A 4 kg computer box floats on four rubber mounts above a robot's deck. Two supports, one under each side, lift the mounts. Positions are from the deck surface and the box's centre.

- Mounts: 25 mm across and 30 high, M6 thread below, at 85 mm to each side and 98 mm to front and rear.
- The box's tray is 288 mm long, and its underside is 70 mm above the deck. Cable plugs and a loose lead fill the space between the supports.
- Each mount is held by an M6 screw from under the deck. A spacer sleeve, 12 mm across and 38 long, is available to take the clamping force.
- Deck screws with 9.5 mm heads lie 117 mm from the centre line. A key must reach them.
- Outdoors, with jolts of three times the box's weight.
- 40 a year.

The mounts take 30 of the 70 mm, so the support is 40 mm high. Square tube 40 x 40 x 2 in 6063 has that height as sold. It only needs sawing, drilling and a powder coat, where folded brackets would be several pieces.

The load is small: at three times its weight the box puts about 30 N on each mount. The screw's clamping force is what could crush a 2 mm wall. So each mount's place has a 6.6 mm hole through the tube, opened to 12.2 mm in the top wall. The 38 mm sleeve drops through it, stands on the bottom wall and ends flush with the top. The mount then clamps on the sleeve.

The holes are 98 mm to each side of the middle. At 284 mm the rail ends 2 mm inside each end of the tray. Its outer side stops 7 mm short of the deck screws' heads.

CAD program (FreeCAD, mm):

```python
"""Deck rail, drawn about its own middle: y along the rail, z up. The deck lies at z = -20, and the box's centre 85 to one side."""

import FreeCAD as App
import Part
from FreeCAD import Vector

CLEAR = {3: 3.4, 4: 4.5, 5: 5.5, 6: 6.6, 8: 9, 10: 11}


def grid(xs, ys):
    return [(x, y) for x in xs for y in ys]


def pair(x, middle=0):
    return middle - x, middle + x


BOX_Y = (452, 696)
BOX_MID = sum(BOX_Y) / 2
RAIL = 40
RAIL_WALL = 2
RAIL_X = 85
RAIL_L = 284
MOUNTS_AT = grid(pair(RAIL_X), pair(98, BOX_MID))


def holes(shape, points, d, z=0, depth=None):
    """Holes square to a plane: through all, or to a depth under it."""
    if depth:
        bottom, height = z - depth, depth
    else:
        bottom, height = z - 1500, 3000
    return shape.cut([Part.makeCylinder(d / 2, height, Vector(x, y, bottom)) for x, y in points])


RAIL_HOLES, SLEEVE_D = [(0, y - BOX_MID) for _, y in MOUNTS_AT[:2]], 12


def make_deck_rail():
    inner = RAIL - 2 * RAIL_WALL
    part = Part.makeBox(RAIL, RAIL_L, RAIL, Vector(-RAIL / 2, -RAIL_L / 2, -RAIL / 2))
    part = part.cut(Part.makeBox(inner, RAIL_L + 2, inner, Vector(-inner / 2, -RAIL_L / 2 - 1, -inner / 2)))
    part = holes(part, RAIL_HOLES, CLEAR[6])
    part = holes(part, RAIL_HOLES, SLEEVE_D + 0.2, RAIL / 2, RAIL_WALL)
    return part.removeSplitter()


result = make_deck_rail()
Part.show(result)
```
